- Support for a motor driver that hangs out behind a cross beam, between two reducers.
- Datum: the middle one of three M5 studs on the beam's top. The others are 106.5 mm to each side. Each stud has a 6.5 mm collar at its foot.
- The beam's top is flat from 10 mm ahead of the studs to 20 mm behind, and the beam ends at 25 mm.
- Driver: 176 x 118 mm, centred 90 mm behind the datum, with four M5 threads in its underside, 160 x 98 mm apart. With what it carries, allow 1.5 kg.
- The reducers' sides are 135 mm to the left and 115 mm to the right. From each, a drive shaft's bolt head stands 17.5 mm further in, 93 mm behind the datum and level with the beam's top. Motors pass 7 mm above the beam.
- Jolts of 5 g, outdoors. 100 a year.

The driver's middle is 70 mm behind the beam's flat, so this is a short cantilever. A 3 mm sheet of S355, cut by laser with one bend, is enough: 1.5 kg at 5 g is 74 N, the sheet's own 0.63 kg behind the flat adds 31 N at 75 mm, and (74 x 70 + 31 x 75) / (176 x 3² / 6) gives 28 MPa.

The front widens to a 226 mm foot, 26 mm deep, which reaches all three studs and lies wholly on the beam's flat. Its right end stops 2 mm short of the reducer's side. Behind it the tray narrows to the driver's 176 mm and stays clear of the reducers.

The rear edge turns down 20 mm in all, which stiffens the free end without getting in the driver's way. The stud holes are 7.5 mm, to clear the collars so that the sheet lies flat. Four 5.5 mm holes take the driver's screws from below.

The model, in build123d:

```python
"""Electronics tray.

The origin is under the driver's middle, 90 mm behind the middle stud, level with the beam's top. y runs to the rear, z is up.
DRIVER_Y, TRAY_Y and STUD_Y are counted from a line 380 mm ahead of the studs.
"""

from build123d import *

CLEAR = {3: 3.4, 5: 5.5, 6: 6.6, 8: 9, 10: 11, 12: 13, 16: 17.5}
TRAY_T, TRAY_BEND, TRAY_CORNER = 3, 3, 5
SMALL_SCREW = 5
DRIVER_Y = 470
DRIVER_W = 176
TRAY_Y, TRAY_DROP = (370, 535), 20
TRAY_FOOT = (226, 26)  # where the tray lies on the beam
STUD_Y, STUD_HOLE = 380, 7.5  # three weld studs hold the tray and the clips of the motors' signal leads
STUD_X = [side * 106.5 for side in (-1, 0, 1)]
BASE_SCREWS = (160, 98)


def grid(across, along, x=0, y=0):
    return [(x + i * across / 2, y + j * along / 2) for i in (-1, 1) for j in (-1, 1)]


front, back = (y - DRIVER_Y for y in TRAY_Y)
with BuildPart() as tray:
    with BuildSketch(Plane.YZ) as section:
        Polygon((front, 0), (back - TRAY_T, 0), (back - TRAY_T, TRAY_T - TRAY_DROP), (back, TRAY_T - TRAY_DROP), (back, TRAY_T), (front, TRAY_T), align=None)
        fillet(section.vertices().sort_by_distance((back - TRAY_T, 0))[0], TRAY_BEND)
        fillet(section.vertices().sort_by_distance((back, TRAY_T))[0], TRAY_BEND + TRAY_T)
    extrude(amount=DRIVER_W / 2, both=True)
    fillet(tray.edges().filter_by(Axis.Y).group_by(Axis.Z)[0], TRAY_CORNER)
    with BuildSketch():
        with Locations((0, front)):
            RectangleRounded(*TRAY_FOOT, TRAY_CORNER, align=(Align.CENTER, Align.MIN))
    extrude(amount=TRAY_T)
    with Locations(*[(x, STUD_Y - DRIVER_Y) for x in STUD_X]):
        Hole(STUD_HOLE / 2)
    with Locations(*grid(*BASE_SCREWS)):
        Hole(CLEAR[SMALL_SCREW] / 2)

result = tray.part
```
